This piece joins the circling carrier of a laboratory mixer to the plate that bears its head, through a 34.5 mm opening in the cover; it circles at 1.75 mm radius and takes 100 N from a hand leaning 60 mm off its axis. With z 0 on the carrier, a 13 mm hole below centres it, a bearing ring 8.9 mm across and its pin end 1 mm below that face, and M3 screws run through at (±7.5,±7.5). The head's plate lies from z 14.5 to 17.5 with a 12 mm centre hole, and clamps a soft splash boot with a 24.6 mm bore and a 1.7 mm thick edge. Above it, a rubber disc with its face at z 20.5 must be squeezed by 0.5 to 1 mm, also while the head is turned by hand.

All its working faces are round and share one axis, so it is turned from aluminium bar; only the four 3.4 mm screw holes are drilled, in a jig. The body is 27 mm across, which keeps 2 mm to the cover's opening all round the circle.

A 12.94 mm spigot enters the carrier by 0.7 mm and stops short of the bearing. A 10 mm recess in it gives the pin's end room. At the top, a step 26 mm across and 1.4 mm high stretches the boot's bore and squeezes its edge by 0.3 mm. The head's plate lands on the metal inside that step, so the screws clamp metal only.

The upper boss centres the plate and ends at z 21.2, which squeezes the rubber by 0.7 mm. It narrows to 7 mm at the tip, because a small contact drags less when the head turns.

CAD program (build123d, mm):

```python
"""Neck."""

from build123d import *

HEIGHT = 114
PLATE_T = 6
CARRIER_Z = 70
SHOULDER_HOLE = 13
NECK_D, NECK_BORE, NECK_HOLES = 27, (10, 2), [(x, y) for x in (-7.5, 7.5) for y in (-7.5, 7.5)]
SPIGOT_L, BOSS_D, BOSS_TOP_D, BEAD_D, BEAD_T = 0.7, 12, 7, 26, 1.4  # the neck's two spigots, and the step in which the boot is clamped
NECK_Z = CARRIER_Z + PLATE_T
MOUNT_Z = 93.5
MOUNT_PLATE_T = 3
DAMPER_T = 4
DAMPER_SQUEEZE = 0.7
NECK_TOP = MOUNT_Z - MOUNT_PLATE_T
TRAY_H = 13.5
TRAY_Z = HEIGHT - TRAY_H
UP = (Align.CENTER, Align.CENTER, Align.MIN)


def neck_profile():
    """Radius and height from the tip of the boss on which the damper presses down to the spigot that enters the carrier."""
    top, tip, pilot, spigot = NECK_TOP - NECK_Z, TRAY_Z - DAMPER_T + DAMPER_SQUEEZE - NECK_Z, (BOSS_D - 0.06) / 2, (SHOULDER_HOLE - 0.06) / 2
    return [(BOSS_TOP_D / 2, tip), (pilot, top + MOUNT_PLATE_T), (pilot, top), (BEAD_D / 2, top), (BEAD_D / 2, top - BEAD_T), (NECK_D / 2, top - BEAD_T),
            (NECK_D / 2, 0), (spigot, 0), (spigot, -SPIGOT_L)]


profile = neck_profile()
with BuildPart() as neck:
    with BuildSketch(Plane.XZ):
        Polygon((0, profile[0][1]), *profile, (0, -SPIGOT_L), align=None)
    revolve()
    with Locations((0, 0, -SPIGOT_L)):
        Cylinder(NECK_BORE[0] / 2, NECK_BORE[1], align=UP, mode=Mode.SUBTRACT)
    with Locations(NECK_HOLES):
        Hole(1.7)

result = neck.part
```
